- Lower part of a battery case that slides into a toy quadcopter's tail. It holds cell, charger and connector.
- Datum: craft's centre on the ground, nose to -y, z up, mm.
- Cell: 20 x 31 x 6, may swell by 0.8 in height. Its front 4.5 is only 2.5 high, and the connector lies over it. A 1 mm foam pad goes behind the cell.
- Lid: joins at z = 11.65. Its latch tongue, 10 wide, bends down 1.6 at the rear and needs a stop.
- Charge board: 17.7 wide as far back as y = 22.9, then tapering to 9.8 at its rear edge; 0.8 thick, underside z = 6.4, y = 22.56 to 28.7. Its USB socket, 7.5 wide, opens rearwards and is pushed by the plug.
- Connector: 6.2 x 3.1, 3.4 deep, centred at z = 10, facing the nose at y = -11.4.
- Bay: floor z = 3.7, guides at x = ±11.3, lower edges rounded. The case must go in one way only.
- Folded arms leave x = ±10.1 at y = 25 and ±6.8 at y = 29.9.
- 200,000 a year.

The cell takes nearly the whole width of the bay, so the walls are 1.06 mm: 20.3 mm inside, 22.4 outside. The tray is injection-moulded ABS, parted at the rim, and can be welded to its lid.

With the floor's top at z = 4.86, the cell ends at 10.86 and has 0.8 mm to swell. Windows in the floor and notches in the sides save plastic and let heat out.

The two long lower edges have a 2.2 mm radius, to match the bay, so the case does not enter upside down. The rear tapers between the folded arms and ends at y = 29.9 as a grip, with two ribs underneath for the finger.

A partition stands 0.07 mm ahead of the charge board and takes the push of the USB plug. The board lies on two posts and two ledges.

The rear rim is 1.6 mm lower under the latch tongue, which makes it the tongue's stop.

CAD program (CadQuery, mm):

```python
"""Battery tray."""

import math
import cadquery as cq

WALL, THIN_WALL = 1.1, 1.06
RIB_DRAFT = 0.6
PLAY = 0.1
FLOOR = 3.7
FAR = 32  # beyond the whole case
CASE_HALF, CASE_FRONT, CASE_REAR, CASE_BOTTOM, CASE_TOP, TRAY_WALL = 11.2, -11.4, 29.9, FLOOR + PLAY, 12.75, THIN_WALL
CASE_CORNER_Y, CASE_REAR_HALF = 21.8, 5.7  # the case tapers between the folded arms, and stands 3.2 out of the tail as a grip
CASE_FLOOR, LID_Z = CASE_BOTTOM + TRAY_WALL, CASE_TOP - WALL  # 0.8 is free over the cell, for it to swell
CASE_BILGE = 2.2  # the lower edges of case and bay are round, so that the mouth takes the case one way only
PARTITION_Y = 21.4
PARTITION_TOP = 9.8
LATTICE_X, LATTICE_Y, LATTICE_WIDTH, LATTICE_LENGTH, LATTICE_SILL = 5.8, (-3, 6.5, 16), 5, 6, 8.2
GRIP_RIBS, GRIP_RIB_HALF, GRIP_RIB_WIDTH, GRIP_RIB_HEIGHT = (27.5, 29), 4.2, 0.9, 0.6
LATCH_GUARD_END = 26.6
LATCH_TRAVEL = 1.6
CHARGER_Z, CHARGER_FRONT, CHARGER_REAR = 6.4, PARTITION_Y + TRAY_WALL + PLAY, CASE_REAR - TRAY_WALL - 0.15
CHARGER_POST = (7.15, 8.35, CHARGER_FRONT, 23.75)
USB_SIZE = (7.5, 5, 2.45)
POLE_Z = 10
JACK_WIDTH = 6.2
JACK_HEIGHT = 3.1
BOARD_THICKNESS = 0.8


def lean(height, angle):
    return abs(height) * math.tan(math.radians(angle))


def both_sides(side):
    """A plan's right side and its mirror image, anticlockwise."""
    return [*side, *((-x, y) for x, y in reversed(side))]


def plan(centres, radius, z, inset=0.0, least=0.1):
    """Arcs joined by their tangents, drawn in by inset. A corner that would vanish keeps the least radius and moves inward."""
    points = [cq.Vector(x, y, z) for x, y in centres]
    normals = []
    for a, b in zip(points, [*points[1:], points[0]]):
        along = (b - a).normalized()
        normals.append(cq.Vector(along.y, -along.x, 0))
    r = max(radius - inset, least)
    arcs = []
    for centre, before, after in zip(points, [normals[-1], *normals], normals):
        middle = (before + after).normalized()
        centre = centre - middle * ((r - radius + inset) / middle.dot(after))
        arcs.append([centre + n * r for n in (before, middle, after)])
    edges = []
    for arc, following in zip(arcs, [*arcs[1:], arcs[0]]):
        edges += [cq.Edge.makeThreePointArc(*arc), cq.Edge.makeLine(arc[2], following[0])]
    return cq.Wire.assembleEdges(edges)


def loft(*wires):
    return cq.Workplane(obj=cq.Solid.makeLoft(list(wires), True))


def block(x0, x1, y0, y1, root, tip, draft=RIB_DRAFT):
    """A drafted block that narrows from the height root to the height tip."""
    width, length, inset = abs(x1 - x0), abs(y1 - y0), lean(tip - root, draft)
    return (
        cq.Workplane("XY", origin=((x0 + x1) / 2, (y0 + y1) / 2, root))
        .rect(width, length)
        .workplane(offset=tip - root)
        .rect(width - 2 * inset, length - 2 * inset)
        .loft(ruled=True)
    )


def case_outline(z, inset=0.0):
    r = 0.9
    side = [(CASE_HALF - r, CASE_FRONT + r), (CASE_HALF - r, CASE_CORNER_Y - 0.3), (CASE_REAR_HALF - 0.5, CASE_REAR - r)]
    return plan(both_sides(side), r, z, inset)


def case_section(inset=0.0):
    """What rounds the case's two long lower edges."""
    half = CASE_HALF + 0.05
    bottom = CASE_BOTTOM - 0.05
    return (
        cq.Workplane("XY", origin=(0, CASE_FRONT - 1, bottom + inset))
        .box(2 * (half - inset), FAR - CASE_FRONT, FAR - bottom - 2 * inset, centered=(True, False, False))
        .edges("|Y")
        .fillet(CASE_BILGE - inset)
    )


def lattice():
    return (
        cq.Workplane("XY", origin=(0, 0, CASE_BOTTOM))
        .pushPoints([(x, y) for x in (-LATTICE_X, LATTICE_X) for y in LATTICE_Y])
        .box(LATTICE_WIDTH, LATTICE_LENGTH, TRAY_WALL, centered=(True, True, False))
        .edges("|Z")
        .fillet(0.6)
    )


def grip_rib(y):
    r = 0.4
    x, half = GRIP_RIB_HALF - r, GRIP_RIB_WIDTH / 2 - r
    centres = both_sides([(x, y - half), (x, y + half)])
    return loft(
        plan(centres, r, CASE_BOTTOM),
        plan(centres, r, CASE_BOTTOM - GRIP_RIB_HEIGHT, lean(GRIP_RIB_HEIGHT, 12)),
    )


def tray_room():
    room = loft(case_outline(CASE_FLOOR, TRAY_WALL + 0.075), case_outline(LID_Z, TRAY_WALL))
    room = room.intersect(case_section(TRAY_WALL))
    for y in LATTICE_Y:
        room = room.union(block(-CASE_HALF - 1, CASE_HALF + 1, y - LATTICE_LENGTH / 2, y + LATTICE_LENGTH / 2, LID_Z, LATTICE_SILL, 3))
    half = JACK_WIDTH / 2 + PLAY / 2 + lean(JACK_HEIGHT, 3)
    room = room.union(block(-half, half, CASE_FRONT - 1, CASE_FRONT + 2, LID_Z, POLE_Z - JACK_HEIGHT / 2, 3))
    # the rim is lowered under the latch, and notched for the USB socket
    room = room.union(block(-CASE_HALF, CASE_HALF, LATCH_GUARD_END, CASE_REAR + 1, LID_Z, LID_Z - LATCH_TRAVEL, 3))
    sill = CHARGER_Z + BOARD_THICKNESS - PLAY
    half = USB_SIZE[0] / 2 + PLAY + lean(LID_Z - sill, 3)
    return room.union(block(-half, half, CASE_REAR - 2, CASE_REAR + 1, LID_Z, sill, 3))


tray = loft(case_outline(CASE_BOTTOM, 0.085), case_outline(LID_Z)).intersect(case_section()).cut(tray_room())
# a wall between cell and charge board takes the push of the USB plug; the board lies on two posts and two ledges
tray = tray.union(block(1 - CASE_HALF, CASE_HALF - 1, PARTITION_Y, PARTITION_Y + TRAY_WALL + 0.05, CASE_FLOOR, PARTITION_TOP))
x0, x1, _, y1 = CHARGER_POST
for side in (-1, 1):
    tray = tray.union(block(side * x0, side * x1, PARTITION_Y + 0.5, y1, CASE_FLOOR, CHARGER_Z))
    tray = tray.union(
        block(side * (USB_SIZE[0] / 2), side * (USB_SIZE[0] / 2 + TRAY_WALL), CHARGER_REAR - 0.5, CASE_REAR - 0.5, CASE_FLOOR, CHARGER_Z)
    )
tray = tray.cut(lattice())
for y in GRIP_RIBS:
    tray = tray.union(grip_rib(y))

result = tray
```
